- Moves about 2.8 L/s of filtered air through a robot vacuum.
- Datum: the fan motor's front face, z = 0; shaft up, toward the inlet.
- Shaft: 2 mm, knurled, end at z = 8.5. It runs clockwise seen from the inlet, at 13,000 rpm with 4 mN m.
- Motor seat: a dome 14.2 mm in radius up to z = 1.6, with screw heads up to 4.6 within radius 11.3.
- Casing: floor at z = -11.4; spiral wall at least 35 mm from the axis.
- Casing cover, underside: z = -1 beyond radius 29, rising to 4 at radius 25. It stays there to radius 19, then rises to 10.5 at the axis.
- Inlet: a ring between radius 14 and 19.
- Fine dust; motor heat; parcel drops.
- Yearly need: 50,000.

At 13,000 rpm a 66 mm wheel has a tip speed of 45 m/s and leaves 2 mm to the spiral. Polypropylene is light and stands it: the hoop stress in a free ring is 900 x 45² = 1.8 MPa.

Thirteen backward-curved blades stand on a back plate. Alone they would tip outward at speed, so a ring ties them near their tops. The plate is 54 mm across and the ring's bore 55.2. Since neither covers the other, two mould halves form the wheel without slides.

The middle rises as a bell over the motor's dome and clears the screw heads by 1 mm. The plate runs 1.5 mm above the casing's floor and the ring 1.2 mm under the cover.

The hub is pressed on until the shaft's end meets the floor of its bore, which sets the height. A gate on the axis fills the wheel evenly.

The part in FreeCAD (millimetres):

```python
"""Impeller. Heights count from the ground under the robot: the motor's front face, z = 0 in the brief, lies here at FAN_MOTOR_Z = 47."""

import FreeCAD as App
import Part
from FreeCAD import Vector
from math import cos, radians, sin, tan

THIN = 1.6
DRAFT = 1
PIN_D = 2
MOTOR_SHAFT = 8.5
FAN_FLOOR = 34
FAN_RIM = 46
FAN_MOTOR_Z = 47
IMPELLER_D, BACK_PLATE_D, BLADES, BLADE_TOP, IMPELLER_T, IMPELLER_GAP = 66, 54, 13, 48, 1.5, 1.5
PLATE_Z, RING_Z, RING_R = FAN_FLOOR + THIN + IMPELLER_GAP, FAN_RIM - 1.2 - IMPELLER_T, BACK_PLATE_D / 2 + 0.6
INLET_R = 20
BIN_TAIL_R = 25
UP = Vector(0, 0, 1)


def lean(height, angle=DRAFT):
    return abs(height) * tan(radians(angle))


def polar(r, angle):
    return Vector(r * cos(radians(angle)), r * sin(radians(angle)), 0)


def shifted(points, x=0, y=0):
    return [(px + x, py + y) for px, py in points]


def face(*points):
    return Part.Face(Part.makePolygon([*points, points[0]]))


def drafted(arc, z0, z1, draft=DRAFT):
    """Builds a blade along an arc from height z0 to z1; it narrows on the way."""
    start, centre = arc.valueAt(arc.FirstParameter), arc.Curve.Center
    out = (start - centre).normalize()
    low, high = start + UP * z0, start + UP * z1
    side0, side1 = out * 0.75, out * (0.75 - lean(z1 - z0, draft))
    sweep = (arc.LastParameter - arc.FirstParameter) / radians(1)
    body = face(low - side0, low + side0, high + side1, high - side1).revolve(centre, UP, sweep)
    # The inner end is round; the outer end lies beyond the impeller's rim
    nose = face(low, low + side0, high + side1, high).revolve(start, -UP, 180)
    return body.fuse(nose).removeSplitter()


def revolved(*points):
    """Revolves (radius, height) points about z."""
    return face(*[Vector(r, 0, z) for r, z in points]).revolve(Vector(0, 0, 0), UP, 360)


def cored(d, z0, z1, land):
    """A moulded bore of diameter d at z0; after a straight land it widens toward z1."""
    start = z0 + (land if z1 > z0 else -land)
    return revolved((0, z0), (d / 2, z0), (d / 2, start), (d / 2 + lean(z1 - start, 0.6), z1), (0, z1))


def lead_in(d, z, way, size=0.3):
    """Chamfers the mouth of a bore that opens at height z toward way (1 up, -1 down)."""
    return revolved((0, z), (d / 2 + size, z), (d / 2, z - way * size), (0, z - way * size))


def impeller_eye():
    """What lies inside the cone from the back plate's edge to the ring's bore."""
    return (0, PLATE_Z), (BACK_PLATE_D / 2 - 0.05, PLATE_Z), (BACK_PLATE_D / 2, PLATE_Z + IMPELLER_T), (RING_R, RING_Z), (RING_R + 0.05, RING_Z + IMPELLER_T)


def make_impeller():
    """Backward-curved blades, for clockwise running, stand on a back plate and are tied at their tips by a ring, so that speed doesn't tip them.
    A bell clears the motor's seat; the hub is pressed on until the shaft's end meets the floor of its bore."""
    r, plate_top, ring_top, end = IMPELLER_D / 2, PLATE_Z + IMPELLER_T, RING_Z + IMPELLER_T, FAN_MOTOR_Z + MOTOR_SHAFT
    bell = [(0, 2.6), (2.5, 2.6), (2.7, 5.9), (11.6, 5.6), (15, 2.4)], [(16.4, 3), (12.2, 7), (2.7, 7.4), (2.5, MOTOR_SHAFT + 1.2), (0, MOTOR_SHAFT + 1.2)]
    blade = Part.Arc(polar(INLET_R - 0.5, 0), polar(26.5, 15), polar(r + 1, 34)).toShape()
    inner = drafted(blade, PLATE_Z + 1, BLADE_TOP).common(
        revolved(*impeller_eye(), (BIN_TAIL_R, BLADE_TOP - 0.2), (0, BLADE_TOP - 0.2)))
    outer = drafted(blade, ring_top - 0.5, PLATE_Z).common(
        revolved(*impeller_eye()[2:], (r - 0.1, ring_top), (r - 0.3, plate_top)))
    blades = [solid.rotated(Vector(0, 0, 0), UP, k * 360 / BLADES)
              for k in range(BLADES) for solid in inner.Solids + outer.Solids]
    ring = revolved(*impeller_eye()[3:], (r, ring_top), (r - 0.05, RING_Z))
    hub = revolved(*shifted(bell[0], y=FAN_MOTOR_Z), (15.2, PLATE_Z), *impeller_eye()[1:3], (16.6, plate_top), *shifted(bell[1], y=FAN_MOTOR_Z))
    impeller = hub.multiFuse([ring, *blades]).removeSplitter()
    impeller = impeller.cut(cored(PIN_D - 0.06, end, FAN_MOTOR_Z + 2.6, 3))
    impeller = impeller.cut(lead_in(PIN_D, FAN_MOTOR_Z + 2.6, -1))
    return impeller.removeSplitter()


result = make_impeller()
Part.show(result)
```
